- One phase of a line reactor: 0.383 mH within 10%, 96 A at 60 Hz, no fan, at most 40 W lost in the conductor.
- Iron limb 46 x 40 mm with 5 mm of total gap. Expect fringing and leakage to add almost half to the simple gap formula.
- Wound on a tube 52 wide x 52.9 deep outside, corner radius 9.5, height 114 mm. Leave at least 10 mm of tube free at each end.
- The next limb is 92 mm away; leave at least 10 mm between windings for tape and air.
- Two terminal bars, 20 mm wide, stand behind the coil, centred 17 mm either side of its middle. Their near faces are 42.5 mm from the limb's axis, with paper in between. They reach 20 mm below the winding for brazing.
- A 0.6 mm paper flap protects the first layer change at the top.
- 6,000 a year.

The gap formula gives 0.27 mH for 24 turns, and the expected fringing brings that to about 0.39 mH.

Enamelled copper, 11.8 x 3.15 mm, gives 37 mm² and 2.6 A/mm². With about 5.8 m a phase, the hot loss is near 35 W. The turns lie in four layers of six. Six widths, plus one for the helix's step, take 82.6 of the 87 mm height. Four thicknesses take 12.6 of the 14.5 mm side build.

The outside is 81 x 83 mm, which leaves 11 mm to the next winding and 1 mm for paper behind the bars. The corners grow to 24 mm radius as the layers build up.

With an even number of layers, both ends finish at the foot. The inner end bends out and crosses under the coil, 3.4 mm clear of the turns; the outer end drops straight. Both reach 20 mm below the coil, in the open for brazing; the inner end lies on its bar for the last 10 mm. A slot at the top holds the flap.

The part in build123d (millimetres):

```python
"""Winding. The room that the turns fill, and the wire's two ends. Both are bent on edge out of the lowest turns"""

from build123d import *

STACK = 40
STRAP_T = 2
CLAMP_Y = STACK / 2 + STRAP_T
WEDGE_T = 3
WEDGE_GRIP = 0.05  # driven in tight; the fitter takes thicker or thinner strip where a tube needs it
TUBE_W, TUBE_D, TUBE_R, TUBE_T = 49, 2 * (CLAMP_Y + WEDGE_T - WEDGE_GRIP), 8, 1.5  # bore and wall
WIRE = (11.8, 3.15)
COIL_W, COIL_D, COIL_R = 81, 83, 24
COIL_H = 87
LEAD_X, LEAD_R = 13, 5  # the wire's two ends leave at the foot of the far side; mean radius of their bends
FLAP_T, FLAP_R, FLAP_ARC, FLAP_LEG = 0.6, 13, 60, 30
FLAP_H, FLAP_PROUD = 30, 9
PAPER_T = 1
TAB_Y = COIL_D / 2 + PAPER_T
TAB_FOOT = 20  # reaches below the coil, where it is brazed to its lead in the open
FLAP_PLACE = Location((TUBE_R - TUBE_W / 2, TUBE_R - TUBE_D / 2, COIL_H + FLAP_PROUD - FLAP_H))
ON_FACE = (Align.CENTER, Align.CENTER, Align.MIN)


def coil_outline(grow=0):
    with BuildSketch() as outline:
        RectangleRounded(COIL_W + 2 * grow, COIL_D + 2 * grow, COIL_R + grow)
    return outline.sketch


def make_flap():
    """Runs along the tube's left side and into its corner; the origin is the corner's centre."""
    with BuildPart() as flap:
        with BuildSketch(Plane.XZ):
            with Locations((-FLAP_R, 0)):
                Rectangle(FLAP_T, FLAP_H, align=(Align.MAX, Align.MIN))
        revolve(axis=Axis.Z, revolution_arc=FLAP_ARC)
        with Locations((-FLAP_R, 0, 0)):
            Box(FLAP_T, FLAP_LEG, FLAP_H, align=(Align.MAX, Align.MIN, Align.MIN))
    return flap.part


wide, thick = WIRE
with BuildPart() as winding:
    with BuildSketch():
        add(coil_outline())
        RectangleRounded(TUBE_W + 2 * TUBE_T, TUBE_D + 2 * TUBE_T, TUBE_R + TUBE_T, mode=Mode.SUBTRACT)
    extrude(amount=COIL_H)
    add(FLAP_PLACE * make_flap(), mode=Mode.SUBTRACT)
    # the start crosses under the layers, clear of them, to its tab; the finish runs straight down
    inner, outer = TUBE_D / 2 + TUBE_T + thick / 2, TAB_Y - thick / 2
    with BuildLine(Plane.YZ.offset(LEAD_X)) as lead:
        FilletPolyline((inner, thick), (inner, -LEAD_R), (outer, -LEAD_R), (outer, -TAB_FOOT), radius=LEAD_R)
    with BuildSketch(Plane.XY.offset(-TAB_FOOT)), Locations((LEAD_X, outer)):
        Rectangle(wide, thick)
    sweep(path=lead.line)
    with Locations((-LEAD_X, outer, -TAB_FOOT)):
        Box(wide, thick, TAB_FOOT, align=ON_FACE)

result = winding.part
```
